A drone's motor pod grips the end of its Ø18 carbon fibre arm tube between a fixed upper half and a loose lower half, which is the part to design. Measured in mm from the tube's axis at the pod's mouth, the upper half is a block 21 wide with ears out to ±16.5, its joint face lies 0.5 above the axis, and the pod's body closes the space 11 in from the mouth; two M2.5 screws, 10 long, come down through the ears at ±13.2, 5.5 in from the mouth, with their heads seated 5 above the axis. When somebody leans on the pod, the tube pushes down on this half with about 130 N. It lives outdoors, and 1,600 are needed a year.

The section is constant along the tube, so I mill it from one end of a 6061-T6 blank and then face the other end. It is 10.7 mm long, which leaves 0.3 mm to the pod's body. Bare aluminium corrodes where it touches carbon fibre in the wet, so I have the cap anodised all over, once it is milled, drilled and tapped. The program's heading says so.

The joint face lies 0.5 mm below the axis. With the upper half's 0.5 mm that makes a gap of 1 mm, so the screws squeeze the tube before the faces can meet. The bore is Ø18, the tube's own size.

Below the ears the cap carries on the block's 21 mm width, with 1.5 mm of metal under the tube and 2.5 mm chamfers on the lower corners. The ears are 4.5 mm thick and tapped right through, which gives the 10 mm screws almost two diameters of thread. That is ample for 65 N each. A 1.6 mm radius eases the corner where ear meets block.

The part in OpenSCAD (millimetres):

```openscad
// Pod cap. Two screws draw it up against the tube.
//
// Aluminium 6061-T6, anodised all over after machining, because it touches carbon fibre in the wet.
//
// The origin lies on the tube's axis, 50 beyond the pod's mouth; x points from the mouth into the pod, and z up.

$fn = 96;

TUBE_D = 18;
NECK_TO = -39;
BLOCK_W = 21;
BLOCK_EDGE = 2.5;
POD_MOUTH = -50;
CLAMP_W = 33;    // across the ears
CLAMP_T = 5;     // tube's axis to their outer faces
CLAMP_GAP = 1;   // gap between the halves
CAP_PLAY = 0.3;  // gap to the pod's body
CLAMP_SCREWS = [for (s = [1, -1]) [-44.5, s * 13.2]];
SCREW_HOLE_D = 2.5;
EAR_FILLET = 1.6;
eps = 0.01;

block = BLOCK_W / 2;
ear = CLAMP_W / 2;
top = -CLAMP_GAP / 2;

module section() {
    half = [
        [ear, top],
        [ear, -CLAMP_T],
        [block, -CLAMP_T],
        [block, BLOCK_EDGE - block],
        [block - BLOCK_EDGE, -block]
    ];
    difference() {
        // fillets the inner corners between ears and block
        offset(r = -EAR_FILLET) offset(delta = EAR_FILLET)
            polygon(concat(
                [for (p = half) [-p[0], p[1]]],
                [for (i = [len(half) - 1 : -1 : 0]) half[i]]
            ));
        circle(d = TUBE_D);
    }
}

module cap() {
    difference() {
        translate([POD_MOUTH, 0, 0])
            rotate([90, 0, 90])
                linear_extrude(NECK_TO - CAP_PLAY - POD_MOUTH)
                    section();
        for (p = CLAMP_SCREWS)
            translate([p[0], p[1], top - CLAMP_T - 1])
                cylinder(d = SCREW_HOLE_D, h = CLAMP_T + 1 + eps);
    }
}

cap();
```
